The back of a robot's elbow housing is open for access to a belt drive and cable plugs, and needs a lid. Positions are across and up from the forearm's axis. The housing's flat rear face is a circle of 128 mm diameter about that axis, joined to a box with corners at (-63, -70.9), (117, -69.4), (117, 15), (24, 58.5) and (-63, 0). The box's lower edge has the casting's draft and dips to -72.5 under the axis. The rim is 9 mm wide, and 8 to 10.5 mm along the bottom. M4 threads, 9 mm deep, lie at (-58, -61), (-58, -3), (-30, 51), (30, 50.5), (100, 17.5), (112, -57) and (10, -65.8). A cable notch 30 mm wide cuts the lower rim at 52 across, and the lid must close its open side above -70. It keeps out spatter and carries no load, but it rides on the arm, so mass counts. 300 a year.

The rim is flat, so the lid can be a flat plate. It is laser cut from 3 mm 5052-H32, deburred and painted. At about 207 cm² it weighs 0.17 kg; steel of the same thickness would weigh nearly three times as much, and the shoulder motor would carry the difference.

The outline follows the housing: a disc of 127 mm merged with the box shape. The lower edge runs straight at -70 mm. That is 2.5 mm above the housing's own edge under the axis and up to 0.4 mm below it near the corner at 117, which does no harm, and it still closes the side of the cable notch as far as it must.

Seven 4.5 mm holes match the M4 threads. They lie round the whole rim, so that the plate presses on its sealant everywhere, and the lid comes off without disturbing the drive behind it.

The model, in CadQuery:

```python
"""Elbow cover, drawn flat: x runs across and y up, from a point 145 below the forearm's axis. The lists call them y and z."""

import cadquery as cq

ELBOW_RISE = 145
CLEARANCE = {3: 3.4, 4: 4.5, 5: 5.5, 6: 6.6, 8: 9, 10: 11}
PLATE_T = 3
BARREL_R = 64
ELBOW_BOX = [(-63, 72, 4), (117, 72, 5), (117, 160, 14), (24, 203.5), (-63, ELBOW_RISE)]  # (y, z)
ELBOW_COVER_SCREWS = [(-58, 84), (-58, 142), (-30, 196), (30, 195.5), (100, 162.5), (112, 88), (10, 79.2)]  # (y, z)


def outline(points, thickness):
    """A plate from corners (u, v) or (u, v, radius)."""
    body = cq.Workplane("XY").polyline([p[:2] for p in points]).close().extrude(thickness)
    for u, v, radius in [p for p in points if len(p) > 2]:
        corner = cq.selectors.NearestToPointSelector((u, v, thickness / 2))
        body = body.edges("|Z").edges(corner).fillet(radius)
    return body


box = outline([(y, z + 3 * (z < 100), *r) for y, z, *r in ELBOW_BOX[:2]] + ELBOW_BOX[2:], PLATE_T)
barrel = cq.Workplane("XY").center(0, ELBOW_RISE).circle(BARREL_R - 0.5).extrude(PLATE_T)

result = (
    box.union(barrel)
    .faces(">Z")
    .workplane(origin=(0, 0, PLATE_T))
    .pushPoints(ELBOW_COVER_SCREWS)
    .hole(CLEARANCE[4])
)
```
